Four identical pins tie together the sheet-metal walls of a breaker's mechanism and serve as pivots and stops. The walls are 1.2 thick and 19.2 apart over their outsides, and their holes may be made to suit the pin. Moving parts between them are bored 3.15 and turn on the pin, or strike it, at every operation. Allow for about 150 N at mid-span. Fixing the pin must not squeeze the walls together, since a lever fills almost the whole width between them, and there is only 0.6 mm free outside each wall. The pins go in from the left. The factory needs 800,000 a year.

A 3 mm body gives the bores 0.15 play. With 150 N in the middle of a 16.8 span, the moment is 150 × 16.8 / 4 = 630 N mm and the stress 630 / 2.65 = 238 MPa, which 16MnCr5 takes. Case hardening gives it a surface for turning and for blows.

The left end has a head of 4.5 × 0.45. At the right the pin steps down to a 2.2 tail, and the step bears on the inside of the wall. When the tail is riveted over, only that wall is gripped, so the distance between the walls does not change. The tail is left soft for this. The riveted head is also 0.45 high, inside the 0.6 available.

Head and step are both forms that cold heading makes without cutting, which suits 800,000 a year.

The model, in FreeCAD:

```python
"""Frame pin."""

import FreeCAD as App
import Part
from FreeCAD import Vector

STEEL_T = 1.2
PIN_D = 3
HEAD_D = 4.5
HEAD_T = 0.45
SHOULDER = 0.4
FRAME_X = 9.6


def rod(centre, d, x0, x1):
    """A cylinder across, about the point (u, h)."""
    u, h = centre
    return Part.makeCylinder(d / 2, x1 - x0, Vector(x0, u, h), Vector(1, 0, 0))


d = PIN_D
half = FRAME_X
wall = STEEL_T

head, tail = d * HEAD_D / PIN_D, d - 2 * SHOULDER
part = rod((0, 0), head, -half - HEAD_T, -half).multiFuse([
    rod((0, 0), d, -half, half - wall),
    rod((0, 0), tail, half - wall, half),
    rod((0, 0), tail * head / d, half, half + HEAD_T),
])

result = part.removeSplitter()
Part.show(result)
```
